- Turns a long gripper finger about a gearbox shaft.
- Shaft: ISO 14 spline, 6 x 26 x 32 mm, 19.5 mm long, in front of a 38 mm shoulder. A cap, 62 mm across, clamps the arm against that shoulder. Its recess, 33 mm across and 7 mm deep, clears the spline.
- Finger: 345 mm from the shaft, on a 20 mm spigot with a 50 mm shoulder on the gearbox side. A 54 mm cap sits opposite.
- Torque: 130 Nm rated, 200 Nm peak.
- The casting's lug rests on the finger 170 mm from the arm's face. It normally brings 245 N, at worst 491 N.
- Light weight helps, as the arm swings at up to 180 degrees a second.
- Eight a year, in coolant mist.

Thickness follows from the shaft: at 20 mm the arm covers the spline's full 19.5 mm. The cap's recess keeps it off the spline's end, so it presses on the arm alone.

The arm is a flat bar with round ends, 58 mm wide, milled from 7075-T6. The spline is wire-cut, as a milling cutter would leave round corners in its grooves. That width backs the finger's shoulder and cap, and leaves 13 mm of metal around the spline. With all six flanks bearing, 200 Nm gives 200,000 / (14.5 x 6 x 3 x 19.5) = 39 MPa. The strong alloy leaves room for uneven contact.

The offset finger bends the arm across its thin side. At worst that is 491 N x 0.18 m = 88 Nm, or 26 MPa beside a hole. The price is flexibility: the lug sinks about 1 mm under the normal load and 2 mm at worst.

Spline and finger bores have lead-ins on one face only. Fit the arm with that face toward the gearbox, as shaft and spigot both enter from there. Two 6.6 mm holes lie on the centre line at 110 and 275 mm.

CAD program (CadQuery, mm):

```python
"""Left arm."""

import cadquery as cq

PLATE = 20
LEAD_IN = 0.5
CLEAR = {5: 5.5, 6: 6.6, 8: 9, 10: 11, 12: 13.5, 16: 17.5, 20: 22}
LINK_L = 345
LINK_W = 58
LINK_HOLES = [(110, 0), (275, 0)]
SPIGOT_D = 20
ARM_SPLINE = (6, 26, 32, 6)


def seat(body, point, diameter, thickness):
    """A bored seat through a plate, with a lead-in on top."""
    return (
        body.faces(">Z")
        .workplane(origin=(0, 0, thickness))
        .pushPoints([point])
        .cskHole(diameter, diameter + 2 * LEAD_IN, 90)
    )


def spline():
    teeth, minor, major, width = ARM_SPLINE
    return (
        cq.Sketch()
        .parray(major / 4, 0, 360, teeth)
        .rect(major / 2 + 1, width)
        .reset()
        .circle(major / 2, mode="i")
        .circle(minor / 2)
        .clean()
    )


def make_left_arm():
    part = (
        cq.Workplane("XY")
        .center(LINK_L / 2, 0)
        .slot2D(LINK_L + LINK_W, LINK_W)
        .extrude(PLATE)
    )
    part = seat(part, (0, 0), ARM_SPLINE[1], PLATE)
    part = seat(part, (LINK_L, 0), SPIGOT_D, PLATE)
    part = part.cut(cq.Workplane("XY").placeSketch(spline()).extrude(PLATE))
    return (
        part.faces(">Z")
        .workplane(origin=(0, 0, PLATE))
        .pushPoints(LINK_HOLES)
        .hole(CLEAR[6])
    )


result = make_left_arm()
```
